Operators pipette plasma by hand into a cell that waits under this cover, and lift the cover off to clean beneath it. Sizes are in mm from the pipetting point, on the deck; x is to the right, y to the rear.
- Two 3 mm pins stand 7 high at (-29, 49) and (26, 49).
- A lane 42 wide and 17 high runs through along x, centred on y 0.
- A pipette guide, 46 x 42, rises to 32.5 round the point, with two screw heads up to 35, and must be reached from above by a pipette held from the front.
- A sensor lead leaves to the rear at x 17, 20 high, and stays behind when the cover is lifted.
- Neighbours: x -35.5 at the left, 34 at the right; a cable at y 62.
- No tools, and only hand forces.
- Disinfectant; 150 a year.

Lifted off by hand means no screws. The hood stands on the deck and fits over its two pins with sockets of 3.6 mm, whose wide mouths find the pins. The sockets sit in 9 mm posts that fill the rear corners from deck to roof.

A thin shell with inside posts, a sloping roof and openings on four sides suits printing in PA12. It is smoothed and painted for wiping. Walls are 2.5 mm.

The body is 67 x 83 mm. Its roof rises from 40 mm in front to 47 at the rear, which clears the pipette guide. A window of 42 x 20 mm is set 5.5 mm toward the operator, because a hand-held pipette leans that way. The lane passes with 0.5 mm to spare.

For the sensor lead there is a slot in the rear wall, open at the deck, so that the hood lifts away over it. The right wall has a larger opening and leans in above it.

The model, in FreeCAD:

```python
"""Hood. The pipetting point is at x = -148, y = 0; the deck is at z = 0."""

import math
import FreeCAD as App
import Part
from FreeCAD import Vector

PIPETTE_X = -148
LANE_OUT = 42
LANE_TOP = 17
HOOD_LEFT, HOOD_RIGHT, HOOD_FRONT, HOOD_REAR, HOOD_H, HOOD_RISE = -183, -116, -28, 55, 40, 7
SKIN_T, SKIN_R = 2.5, 3
WINDOW, WINDOW_Y = (42, 20), -5.5
HOOD_BEVEL, HOOD_GATE, HOOD_GATE_H = 12, 43, 24  # the right wall leans in above its opening
HOOD_PINS, HOOD_POST, HOOD_SOCKET = [(-177, 49), (-122, 49)], 9, (3.6, 9)  # the hood lifts off these by hand
HOOD_LEAD = (-131, 20)  # x, z


def tan(degrees):
    return math.tan(math.radians(degrees))


def block(x0, x1, y0, y1, z0, z1):
    return Part.makeBox(x1 - x0, y1 - y0, z1 - z0, Vector(x0, y0, z0))


def sunk(points, z, d, mouth, depth):
    """Holes from below with a 90 degree countersink or lead-in."""
    tools = []
    for x, y in points:
        tools.append(Part.makeCylinder(d / 2, depth, Vector(x, y, z)))
        tools.append(Part.makeCone(mouth / 2, d / 2, (mouth - d) / 2, Vector(x, y, z)))
    return tools


def window(x, y, z, size, radius, depth):
    """A rounded opening cut from a plane down its -z."""
    shape = Part.makeBox(size[0], size[1], depth, Vector(x - size[0] / 2, y - size[1] / 2, z - depth))
    return shape.makeFillet(radius, [e for e in shape.Edges if e.BoundBox.ZLength > depth / 2])


def lean(shape, point, normal, inset=0):
    """Cuts away what lies beyond a plane, which is moved inward by inset."""
    n = Vector(*normal).normalize()
    beyond = Part.makeBox(500, 500, 250, Vector(-250, -250, 0))
    beyond.Placement = App.Placement(Vector(*point) - n * inset, App.Rotation(Vector(0, 0, 1), n))
    return shape.cut(beyond)


def hood_body(inset, low):
    body = block(HOOD_LEFT - 2, HOOD_RIGHT + 2, HOOD_FRONT - 2, HOOD_REAR + 2, low, 2 * HOOD_H)
    for x, y, n in ((HOOD_RIGHT, 0, (1, 0)), (HOOD_LEFT, 0, (-1, 0)), (0, HOOD_FRONT, (0, -1)), (0, HOOD_REAR, (0, 1))):
        body = lean(body, (x, y, 0), (*n, tan(2)), inset)
    body = lean(body, (HOOD_RIGHT - 1, 0, HOOD_GATE_H + 2), (1, 0, tan(HOOD_BEVEL)), inset)
    body = lean(body, (0, HOOD_FRONT, HOOD_H), (0, -HOOD_RISE, HOOD_REAR - HOOD_FRONT), inset)
    body = body.Solids[0]
    return body.makeFillet(SKIN_R + 0.5 - inset, [e for e in body.Edges if e.CenterOfMass.z > low + 1])


# they fill the rear corners from the deck to the roof
post_body = hood_body(1, 0)
posts = [
    Part.makeBox(HOOD_POST, HOOD_POST, 2 * HOOD_H, Vector(x - HOOD_POST / 2, y - HOOD_POST / 2, 0)).common(post_body)
    for x, y in HOOD_PINS
]

hood = hood_body(0, 0).cut(hood_body(SKIN_T, -1))
for post in posts:
    hood = hood.fuse(post)
hood = hood.removeSplitter()
for tool in sunk(HOOD_PINS, 0, HOOD_SOCKET[0], HOOD_SOCKET[0] + 2, HOOD_SOCKET[1]):
    hood = hood.cut(tool)
hood = hood.cut(block(HOOD_LEFT - 1, HOOD_RIGHT + 1, -LANE_OUT / 2 - 0.5, LANE_OUT / 2 + 0.5, 0, LANE_TOP + 0.5))
hood = hood.cut(block(HOOD_RIGHT - 2 * SKIN_T, HOOD_RIGHT + 1, -LANE_OUT / 2 - 0.5, HOOD_GATE, 0, HOOD_GATE_H))
hood = hood.cut(window(PIPETTE_X, WINDOW_Y, 2 * HOOD_H, WINDOW, 2.5, HOOD_H + 5))

# the sensor's lead stays behind when the hood is lifted
lead_x, lead_z = HOOD_LEAD
lead_r = 5 / 2
a = Vector(lead_x - lead_r, HOOD_REAR, -1)
b = Vector(lead_x + lead_r, HOOD_REAR, -1)
c = Vector(lead_x + lead_r, HOOD_REAR, lead_z)
d = Vector(lead_x - lead_r, HOOD_REAR, lead_z)
slot = Part.Wire([
    Part.LineSegment(a, b).toShape(),
    Part.LineSegment(b, c).toShape(),
    Part.Arc(c, Vector(lead_x, HOOD_REAR, lead_z + lead_r), d).toShape(),
    Part.LineSegment(d, a).toShape(),
])
hood = hood.cut(Part.Face(slot).extrude(Vector(0, -2 * SKIN_T, 0)))

result = hood.removeSplitter()
Part.show(result)
```
